The toothed disc of a track sprocket pulls a rubber belt through windows along its middle. It joins a hub and two plain rings that carry the belt on either side.

- Hub: 50.8 mm outside diameter.
- Rings: 152.4 outside and 146.4 inside, one against each face, concentric with the hub.
- Belt: 8 mm thick, lying on the rings. Pitch is 64 mm at a radius of 81.5, eight pitches a turn.
- Windows: 19 mm across the belt, 24 along it, with a steel bar at each end.
- Torque: 223 N m peak, which is 2.74 kN at the belt. One tooth may take it all.
- Mud packs into the rings and must get out.
- Two a vehicle, 4,000 a year.

The windows set the tooth. Plate of 15.88 mm leaves 1.6 mm a side in the 19 mm width, and a tooth 21 mm long at the belt's inner face leaves nearly 3 mm in the 24 mm length for mud and belt stretch. Each tooth passes through the 8 mm belt and 5 mm beyond, where its tip narrows to 10 mm to find the next window.

With the whole 2.74 kN on one tooth, the bars see 2,740 / (15.88 × 8) = 22 MPa. S355 plate is enough without hardening.

The disc's edge matches the rings' outside, so the belt lies on one cylinder. Eight 22 mm holes at a radius of 50 let mud pass through between the rings. The bore is 51.0 mm, 0.2 over the hub, for welding. The profile is all in one plane, so it is laser-cut and needs no machining.

CAD program (CadQuery, mm):

```python
"""Sprocket star."""

import cadquery as cq

BELT_T = 8
SPROCKET_TEETH = 8
RING_D = 152.4
STAR_T = 15.88
HUB_D = 50.8

root = RING_D / 2

tooth = (
    cq.Workplane("XY")
    .polyline(
        [
            (root - 5, -11),
            (root + BELT_T, -10),
            (root + BELT_T + 5, -5),
            (root + BELT_T + 5, 5),
            (root + BELT_T, 10),
            (root - 5, 11),
        ]
    )
    .close()
    .extrude(STAR_T / 2, both=True)
)

star = cq.Workplane("XY").circle(root).extrude(STAR_T / 2, both=True)
for i in range(SPROCKET_TEETH):
    angle = (i + 0.5) * 360 / SPROCKET_TEETH
    star = star.union(tooth.rotate((0, 0, 0), (0, 0, 1), angle))

star = (
    star.faces(">Z")
    .workplane(origin=(0, 0, 0))
    .circle(HUB_D / 2 + 0.1)
    .cutThruAll()
    .faces(">Z")
    .workplane(origin=(0, 0, 0))
    .polarArray(50, 180 / SPROCKET_TEETH, 360, SPROCKET_TEETH)
    .circle(11)
    .cutThruAll()  # mud holes
)

result = star
```
